- Vertical pivot of a crawler's caster, turning freely in water and grit.
- Datum: the top of the caster's fork, which is 7.94 thick and has a countersunk M8 hole on the axis.
- Two polymer bushes of 15 bore sit in the hull above. The lower one's flange faces down at 3 above the fork; the upper one's faces up at 30.5.
- A washer 24 across, under an M8 bolt, keeps the pin in from above.
- Worst load: the whole loaded crawler set down on this wheel, 300 N upward, 29 to the side of the axis, while its tyre scrubs sideways with 210 N at the floor, 178.5 below the datum.
- 150 a year.

The scrub bends the pin most: 210 N at 181.5 mm is 38 N m, and with 300 N at 29 mm across it the sum is 39. At 15 across with an M8 thread down the middle, the section has 305 mm³, so the stress is 128 MPa. 316 yields at about 205 and stands the water; turned from bar, its smooth surface is also kind to the bushes.

A collar of 25 diameter and 3 thick fills the gap between fork and lower flange and carries the thrust. The journal is 14.96.

The length settles the play. The pin is 30.8 long, 0.3 more than the distance to the upper flange, so the top bolt clamps its washer on the pin's end and not on the bush. The caster stays free however hard the bolt is tightened. M8 threads enter from both ends, 14 deep below and 16 above, and the drilling goes right through.

The model, in OpenSCAD:

```openscad
// Swivel pin.

$fn = 96;

M = 8;
PITCH = 1.25;
TAP_DRILL = 6.8;
LEAD = 0.5;
TAIL_Z0 = 182.5;
SWIVEL_Z = 208;
SWIVEL_D = 15;
SWIVEL_FLANGE = [23, 1];
SWIVEL_PLAY = 0.3;
FORK_Z = 178.5;

PIN_L = SWIVEL_Z + SWIVEL_FLANGE[1] + SWIVEL_PLAY - FORK_Z;
FORK_TAP = 14;
SWIVEL_TAP = 16;
collar_d = 25;
collar_l = TAIL_Z0 - SWIVEL_FLANGE[1] - FORK_Z;
d = SWIVEL_D;
length = PIN_L;
play = 0.04;
eps = 0.01;

// Half a section through [radius, z], revolved about Z.
module turned(points) {
    rotate_extrude() polygon(points);
}

// A blind thread; the tap drill goes two pitches further.
module tapped(depth) {
    r = TAP_DRILL / 2;
    floor_z = -depth - 2 * PITCH;
    turned([
        [0, eps], [M / 2, eps], [M / 2, -depth], [r, -depth],
        [r, floor_z], [0, floor_z - r * tan(20)]
    ]);
}

module pin() {
    r = (d - play) / 2;
    difference() {
        turned([
            [0, 0], [collar_d / 2 - LEAD, 0], [collar_d / 2, LEAD],
            [collar_d / 2, collar_l], [r, collar_l],
            [r, length - LEAD], [r - LEAD, length], [0, length]
        ]);
        mirror([0, 0, 1]) tapped(FORK_TAP);
        translate([0, 0, length]) tapped(SWIVEL_TAP);
    }
}

pin();
```
